A welded connection box behind a robot's base is open at both sides, and each opening needs a rim on which a removable cover can seal to IP65. Measured from the box's back face (x) and up along that face (z), the 3 mm back sheet ends at x = 3. The 2 mm hood's inside runs from z = 14 to 322, and its sloping front from x = 189 at the bottom to 131 at the top. The cover presses a 2.5 mm foam gasket down to 1.6 mm with four M6 screws, at (10, 24), (168, 24), (10, 312) and (114, 312), and fitters must reach through to the plugs inside; 3,000 rims are needed a year.

The hood's 2 mm sheet would hold only two turns of an M6 thread, so the rim has to bring its own thickness. I take 6 mm of S235, which gives six turns and welds readily to the hood and the back.

The outline follows the inside of the box. A land 14 mm wide all round carries the foam and leaves the rest open for hands and plugs.

The window's corners are rounded to 32 mm. With sharp corners its edges, at z = 28 and 308, would leave only 1 mm of metal beside the holes at (168, 24) and (114, 312). The rounding leaves more than 6 mm there.

Everything lies in one plane, so the laser cuts outline and window in one go. The four holes are then drilled and tapped right through, and the frame is painted with the welded box. These threads open into the box, so water that gets past a screw's head could follow them round the foam. The cover's screws therefore go in with locking adhesive that fills the thread, and get fresh adhesive each time a cover has been off.

CAD program (FreeCAD, mm):

```python
"""Box frame, lying flat: x is the brief's x, y is the brief's z, and the thickness runs along z from 0 to 6."""

import math
import FreeCAD as App
import Part
from FreeCAD import Vector

BOX_LOW, BOX_HIGH = 14, 322
GLAND_SHEET = 3  # the box's back, over the tower's window
BOX_SHEET = 2
BOX_TOP_DEPTH = 132
BOX_BOTTOM_DEPTH = 190
BOX_FRAME_SIZE = (14, 6)
BOX_SCREWS = [(10, BOX_HIGH - 10), (10, BOX_LOW + 10), (114, BOX_HIGH - 10), (168, BOX_LOW + 10)]
BOX_SCREW_SIZE = 6
BOX_LINE = [(0, BOX_HIGH + BOX_SHEET / 2), (BOX_TOP_DEPTH, BOX_HIGH + BOX_SHEET / 2), (BOX_BOTTOM_DEPTH, BOX_LOW - BOX_SHEET / 2), (0, BOX_LOW - BOX_SHEET / 2)]
BOX_SLANT = math.atan2(BOX_BOTTOM_DEPTH - BOX_TOP_DEPTH, BOX_HIGH - BOX_LOW + BOX_SHEET)
HOOD_RADIUS = 2
OPENING_RADIUS = 32


def box_outline(inset, back):
    """The box from the side, this far inside the hood's middle line."""
    low, high = BOX_LINE[2][1] + inset, BOX_LINE[1][1] - inset
    rear = lambda z: BOX_TOP_DEPTH + (BOX_LINE[1][1] - z) * math.tan(BOX_SLANT) - inset / math.cos(BOX_SLANT)
    return [Vector(back, low, 0), Vector(rear(low), low, 0), Vector(rear(high), high, 0), Vector(back, high, 0)]


BOX_FRAME = box_outline(BOX_SHEET / 2, GLAND_SHEET)
BOX_OPENING = box_outline(BOX_SHEET / 2 + BOX_FRAME_SIZE[0], GLAND_SHEET + BOX_FRAME_SIZE[0])


def plate(points, thickness):
    return Part.Face(Part.makePolygon(points + points[:1])).extrude(Vector(0, 0, thickness))


def upright_edges(shape):
    return [e for e in shape.Edges if e.BoundBox.ZLength > BOX_FRAME_SIZE[1] / 2]


frame = plate(BOX_FRAME, BOX_FRAME_SIZE[1])
frame = frame.makeFillet(HOOD_RADIUS, [e for e in upright_edges(frame) if e.CenterOfMass.x > BOX_TOP_DEPTH / 2])

opening = plate(BOX_OPENING, BOX_FRAME_SIZE[1])
opening = opening.makeFillet(OPENING_RADIUS, upright_edges(opening))

holes = [Part.makeCylinder(BOX_SCREW_SIZE / 2, BOX_FRAME_SIZE[1] + 2, Vector(x, y, -1)) for x, y in BOX_SCREWS]

result = frame.cut([opening] + holes)
Part.show(result)
```
